Two rams lift the mast of a pallet stacker, and each needs a rod that pushes only.

Measure from the end face of the piston's stop tube, 47 mm in diameter, where the rod stands. The piston centres it with a stub 18 in diameter and 8 long, and holds it with an M16 thread that reaches to 30. At 864 the rod carries a spherical washer, 17 x 30, under the lifting head; a shoulder screw with 18 mm of M12 thread holds that down. The stop tube must still land on the gland round the rod. The gland's band and wiper will be bought to suit your diameter.

The greatest push is 22.6 kN. At full stroke the ram is 1,820 long between its two rocking seats. The rod runs through a wiper in dusty air for years. Yearly need: 240.

Buckling sets the diameter. Taking the whole 1,820 mm as bare rod, 40 mm steel buckles at π² x 210,000 x 125,700 / 1,820² = 79 kN, 3.5 times the greatest push. It also leaves a ring 3.5 wide on the 47 mm tube round the rod. The gland is bored 40.6 with a 0.8 chamfer, and the tube's edge has a chamfer of 0.5, so 1.9 of that ring lands on the gland, from 42.2 to 46 in diameter. That is 263 mm², which the greatest push loads to 86 MPa, little for steel.

The surface must survive dust and a wiper, so I buy hardened, chromed shaft stock ground to f7. Only the ends need work. Its core is soft enough to tap.

The rod is cut to 864 and both ends are ground square, because the push passes through these faces and not through the threads. The lower end has an 18 mm pilot bore 9 deep, then M16 to a depth of 32. The upper end has M12, 22 deep, for the screw that only holds the head down. A lead-in of 0.5 over 2 mm at the top lets the wiper slide on uncut.

CAD program (build123d, mm):

```python
"""Piston rod."""

import math
from functools import cache
from build123d import *

MAST_UP = 425  # how far the inner mast stands raised; the forks stand twice as high
HEAD_Z = 1695
ROD_D = 40
RAM_SEAT_Z = 240
RAM_FOOT_H = 45
RAM_SPIGOT = 25
PISTON_H = 36
STOP_H = 44
BALL_SEAT_H = 8
LEAD_IN, LEAD_IN_L = 0.5, 2  # 14 degrees, where a seal is pushed on or in
RAM_FOOT_Z, ROD_TOP = RAM_SEAT_Z + BALL_SEAT_H, HEAD_Z - BALL_SEAT_H
BARREL_Z = RAM_FOOT_Z + RAM_FOOT_H
PISTON_Z = BARREL_Z + RAM_SPIGOT + MAST_UP
ROD_Z = PISTON_Z + PISTON_H + STOP_H
PITCH = {3: 0.5, 4: 0.7, 5: 0.8, 6: 1, 8: 1.25, 10: 1.5, 12: 1.75, 16: 2}
DOWN = (0, 0, -1)


def outline(*corners):
    """A face through corners (u, v) or (u, v, radius)."""
    points, edges, ends = [Vector(c[0], c[1]) for c in corners], [], []
    for k, (corner, p) in enumerate(zip(corners, points)):
        radius = corner[2] if len(corner) > 2 else 0
        a, b = (points[k - 1] - p).normalized(), (points[(k + 1) % len(points)] - p).normalized()
        half = math.radians(a.get_angle(b)) / 2
        run = radius / math.tan(half) if radius else 0
        ends.append((p + a * run, p + (a + b).normalized() * (radius / math.sin(half) - radius) if radius else None, p + b * run))
    for (start, middle, end), following in zip(ends, ends[1:] + ends[:1]):
        if middle is not None:
            edges.append(Edge.make_three_point_arc(start, middle, end))
        if (following[0] - end).length > 1e-6:
            edges.append(Edge.make_line(end, following[0]))
    face = Face(Wire(edges))
    return face if face.normal_at().Z > 0 else -face


def tapped(d, depth, *places, way=(0, 0, 1)):
    """Blind threads: the thread at its major diameter, then the tap drill's run-out and point."""
    core, extra = d - PITCH[d], 3 * PITCH[d]
    hole = Solid.revolve(Plane.XZ * outline((0, 0), (d / 2, 0), (d / 2, depth), (core / 2, depth), (core / 2, depth + extra), (0, depth + extra + 0.3 * core)), 360, Axis.Z)
    return add([Plane(at, z_dir=way) * hole for at in places], mode=Mode.SUBTRACT)


def pin_holes(d, depth, *places, way=(0, 0, 1)):
    """Blind holes that end in the drill's point."""
    hole = Solid.revolve(Plane.XZ * outline((0, 0), (d / 2, 0), (d / 2, depth), (0, depth + 0.3 * d)), 360, Axis.Z)
    return add([Plane(at, z_dir=way) * hole for at in places], mode=Mode.SUBTRACT)


def turned(*corners):
    """Revolves the profile (radius, height) in the part that is being built."""
    return add(Solid.revolve(Plane.XZ * outline(*corners), 360, Axis.Z))


PILOT_D = 18
PILOT_L = 8
PISTON_STUD = 30


@cache
def make_piston_rod():
    """Ground shaft stock, f7, with a soft core; its ends are ground square, the upper one with a lead-in for the wiper."""
    r, length = ROD_D / 2, ROD_TOP - ROD_Z
    with BuildPart() as part:
        turned((0, 0), (r, 0), (r, length - LEAD_IN_L), (r - LEAD_IN, length), (0, length))
        pin_holes(PILOT_D, PILOT_L + 1, (0, 0, 0))
        tapped(16, PISTON_STUD + 2, (0, 0, 0))
        tapped(12, 22, (0, 0, length), way=DOWN)
    return part.part


result = make_piston_rod()
```
